Twenty outlets carry slurry from the top of a distributor head to 3 in hoses. Each needs a piece that turns the flow outward between two straight tubes, so we need 3,000 a year.

Both tubes are mild steel, 76.2 mm outside with a 3 mm wall, in one upright plane. The lower one leans outward 40 degrees from vertical and its centre line ends 420 mm from the head's axis. The upper one leans 85 degrees from vertical; its centre line may start anywhere up to 555 mm from the axis. Both will be cut to suit your joints, which must be leak-tight at 2 bar.

Straw and twine pass through, so avoid sharp turns and steps. There is little money for tooling.

A drawn elbow would be smoothest inside, but it needs bending tools or a bought fitting for every outlet. A single mitre turns the flow 45° at one corner, where straw can catch. I split the turn into two joints of 22.5° with a straight length between them.

The piece is the same mild steel tube as its neighbours, 76.2 × 3 mm, so the bore runs through at 70.2 mm without a step. Both ends are sawn 11.25° off square, leaning opposite ways. Two plane saw cuts make the whole piece, and the matching cuts on its neighbours give equal ovals that meet all round.

It is 84 mm long on the centre line and 69 mm on the short side, which keeps the two welds apart. It reaches 84 × sin 62.5° = 75 mm outward, so the upper tube starts at 495 mm. Pressure is no concern: 0.2 × 35 / 3 = 2.3 MPa. It is zinc plated after welding.

The model, in CadQuery:

```python
"""Outlet bend, drawn upright along its own centre line.

The origin is the middle of the lower joint, not the head's axis, and +Z runs
to the upper joint. On the head, +Z leans outward 62.5 degrees from vertical,
and the short side, at +X, faces down and outward.
"""

import math

import cadquery as cq

TUBE_D, TUBE_WALL = 76.2, 3
MITRE = 11.25
BEND_L = 84


def mitred_tube(length, start, end):
    tube = (
        cq.Workplane("XY")
        .circle(TUBE_D / 2)
        .circle(TUBE_D / 2 - TUBE_WALL)
        .extrude(length + TUBE_D, both=True)
    )
    # side view between the two mitre planes, wider than the tube
    x = TUBE_D
    start_rise = x * math.tan(math.radians(start))
    end_rise = x * math.tan(math.radians(end))
    envelope = (
        cq.Workplane("XZ")
        .polyline([
            (-x, -start_rise),
            (x, start_rise),
            (x, length + end_rise),
            (-x, length - end_rise),
        ])
        .close()
        .extrude(TUBE_D, both=True)
    )
    return tube.intersect(envelope)


BEND = (BEND_L, MITRE, -MITRE)

result = mitred_tube(*BEND)
```
